This gear turns a robot's hollow forearm and also clamps the inner ring of its main bearing, 110 mm bore with a land out to 123 mm. Measured back from the bearing's rear face, the hollow shaft steps down from 110 to 80 mm at 10.8 mm, with a 0.8 mm chamfer on the 110 mm edge, and that step has four M6 threads, 12 deep, at 47.5 mm radius (45° and every 90°); eight long M6 screws for the forearm pass at the same radius, 15° either side of 0°, 90°, 180° and 270°. The driving pinion has 60 teeth, module 1.5, 123 mm away, from 16 to 31 mm back. The housing leaves 132 mm diameter up to 11 mm back, then 166 mm as far as a plate at 37 mm. Peak torque is 58 N m, in grease; make 1,000 a year.

The pair's centre distance asks for 2 × 123 / 1.5 − 60 = 104 teeth, 159 mm over the tips, which fits the wider part of the room. The teeth lie 17 to 31 mm back. A 121 mm hub reaches forward through the narrow part to the bearing's inner ring, without touching the outer one.

The web's front face is 11 mm from the bearing, against 10.8 for the shaft's step. The 0.2 mm gap makes the screws clamp the bearing and not the step. The web is 12 mm thick, with twelve 6.6 mm holes, and the heads sit in a recess 8 mm deep.

Peak torque puts 58 / 0.078 = 744 N on the teeth, about 80 MPa at their roots over a 14 mm face. Quenched and tempered 42CrMo4 bears that unhardened. The 80 mm bore is ground first and the teeth are hobbed on it, so that they run true to the shaft.

CAD program (FreeCAD, mm):

```python
"""Roll gear, about the x axis: the bearing's rear face is x = 179, and back is toward -x."""

import math
import FreeCAD as App
import Part
from FreeCAD import Vector

X = Vector(1, 0, 0)
LEAD_IN = 0.5
GEAR_ROOT = 1.2  # in the hollow corners of turned gears
CLEAR = {3: 3.4, 4: 4.5, 5: 5.5, 6: 6.6, 8: 9, 10: 11, 12: 13.5}


def polar(radius, angles, centre=(0, 0)):
    return [(centre[0] + radius * math.cos(math.radians(a)), centre[1] + radius * math.sin(math.radians(a))) for a in angles]


def evenly(count, first=0):
    return [first + 360 * k / count for k in range(count)]


def spun(profile):
    """A profile of (radius, level) or (radius, level, fillet) turned about the x axis; filleted corners are square."""
    points = [Vector(p[1], p[0], 0) for p in profile]
    edges, corners = [], []
    for k, (point, p) in enumerate(zip(points, profile)):
        if len(p) > 2:
            before = (points[k - 1] - point).normalize() * p[2]
            after = (points[(k + 1) % len(points)] - point).normalize() * p[2]
            middle = point + (before + after) * (1 - math.sqrt(0.5))
            edges.append(Part.Arc(point + before, middle, point + after).toShape())
            corners.append((point + before, point + after))
        else:
            corners.append((point, point))
    for (_, a), (b, _) in zip(corners, corners[1:] + corners[:1]):
        edges.append(Part.LineSegment(a, b).toShape())
    face = Part.Face(Part.Wire(Part.sortEdges(edges)[0]))
    return face.revolve(Vector(0, 0, 0), X, 360)


def stepped(steps, lead, inside=False, root=0):
    """The (radius, level) corners of turned steps (diameter, from, to), with each proud corner chamfered and each hollow one rounded by root."""
    points, sign = [], -1 if inside else 1
    for k, (d, start, end) in enumerate(steps):
        rises = [sign * (d - steps[j][0]) / 2 if 0 <= j < len(steps) else math.inf for j in (k - 1, k + 1)]
        first, last = [lead if rise > 1.5 * lead else 0 for rise in rises]
        before, after = [(root,) if root and rise < 0 else () for rise in rises]
        points += [(d / 2 - sign * first, start), (d / 2, start + first)] if first else [(d / 2, start, *before)]
        points += [(d / 2, end - last), (d / 2 - sign * last, end)] if last else [(d / 2, end, *after)]
    return points


def tooth_gap(module, teeth, backlash, steps=2):
    """One flank of the gap that lies at half a pitch, root to tip, as (radius, angle from the tooth's middle)."""
    pitch = module * teeth / 2
    base, root, tip = pitch * math.cos(math.radians(20)), pitch - 1.25 * module, pitch + module

    def involute(r):
        a = math.acos(min(base / r, 1))
        return math.tan(a) - a

    half = math.pi / (2 * teeth) - backlash / (2 * pitch) + involute(pitch)
    radii = [root + (tip - root) * k / steps for k in range(steps + 1)]
    return [(r, half - involute(r)) for r in radii]


def toothed(module, teeth, start, backlash):
    """The outline of a spur gear with a tooth on its first axis."""
    flank, edges, step = tooth_gap(module, teeth, backlash), [], 2 * math.pi / teeth

    def at(r, a):
        return Vector(start, r * math.cos(a), r * math.sin(a))

    for k in range(teeth):
        low, high = [[at(r, k * step + side * a) for r, a in flank] for side in (-1, 1)]
        edges += [
            Part.Arc(*low).toShape(),
            Part.LineSegment(low[-1], high[-1]).toShape(),
            Part.Arc(*high[::-1]).toShape(),
            Part.LineSegment(high[0], at(flank[0][0], (k + 1) * step - flank[0][1])).toShape(),
        ]
    return Part.Wire(edges)


def tooth_gaps(module, teeth, start, end, backlash):
    """All that the hob takes off a blank."""
    rim = Part.makeCylinder(module * (teeth / 2 + 3), end - start, Vector(start, 0, 0), X)
    return rim.cut(Part.Face(toothed(module, teeth, start, backlash)).extrude(X * (end - start)))


# module, teeth, start, end, backlash: each wheel's teeth are so much thinner than half a pitch
ROLL_GEAR_TEETH = (1.5, 104, 148, 162, 0.03)
ROLL_BEARING, ROLL_BEARING_X = (110, 145, 15), 179  # RB11015: bore, outside and width; and the level of its rear face
BACK_SEAL = (80, 100, 10)
GEAR_SCREWS, TUBE_SCREWS = polar(47.5, evenly(4, 45)), polar(47.5, [a + b for a in evenly(4) for b in (-15, 15)])
GEAR_SEAT_X = 168
GEAR_WEB_X = 156

module, teeth, start, end, backlash = ROLL_GEAR_TEETH
outside = stepped([(module * (teeth + 2), start, end), (121, end, ROLL_BEARING_X)], LEAD_IN, root=GEAR_ROOT)
bore = stepped([(112, start, GEAR_WEB_X), (BACK_SEAL[0], GEAR_WEB_X, GEAR_SEAT_X), (ROLL_BEARING[0] + 0.5, GEAR_SEAT_X, ROLL_BEARING_X)],
               LEAD_IN, inside=True, root=GEAR_ROOT)
wheel = spun(outside + bore[::-1])

screws = [Part.makeCylinder(CLEAR[6] / 2, 14, Vector(GEAR_WEB_X, y, z), X) for y, z in GEAR_SCREWS + TUBE_SCREWS]
wheel = wheel.cut(Part.makeCompound(screws))
wheel = wheel.cut(tooth_gaps(module, teeth, start, end, backlash))

result = wheel.removeSplitter()
Part.show(result)
```
